A screw inside a telescopic boom drives the inner tube in and out. This part joins the screw's nut to that tube's rear end. Datum: the common axis of tube and screw.

- Tube: S355 steel, 45 mm square, wall 2.5, outer corner radius 5. The part must not stand out beyond it, because an outer tube slides over.
- Nut: bronze, with a body 28 mm across that points into the tube. Its flange is 48 mm across and 7 mm thick, and lies behind the part. It has four clearance holes for M4 × 12 screws, evenly spaced on a 40 mm circle; the nut may be turned to any angle.
- Thrust: 2.5 kN, both ways.
- The nut must be able to settle on its screw's line before it is tightened, and to be replaced.
- 40 a year.

A square of S355, 45 mm with 5 mm corners, matches the tube's outline and can be welded to its end.

The nut's holes go on the diagonals. On the centre lines they would lie 20 mm out, right on the inner face of the tube's wall. On the diagonals they are 14.1 mm from each centre line and clear the wall by nearly 4 mm.

Pushing, the flange bears on the plate directly. Pulling, four M4 screws share 2,500 N, or 625 N each. The M4 × 12 screws reach 5 mm past the flange, so a 6 mm plate uses all of that thread.

The centre hole is 29 mm for a 28 mm body, so the nut can shift a little and find the screw's line. Outline and holes are laser-cut. The threads are tapped after welding, so heat and spatter don't spoil them.

The model, in CadQuery:

```python
"""Nut plate."""

import cadquery as cq

INNER = 45
INNER_R = 5
LEAD_NUT_D = 28

result = (
    cq.Workplane("XY")
    .rect(INNER, INNER)
    .extrude(6)
    .edges("|Z")
    .fillet(INNER_R)
    .faces(">Z")
    .workplane(origin=(0, 0, 6))
    .hole(LEAD_NUT_D + 1)
    .polarArray(20, 45, 360, 4)
    .hole(4)
)
```
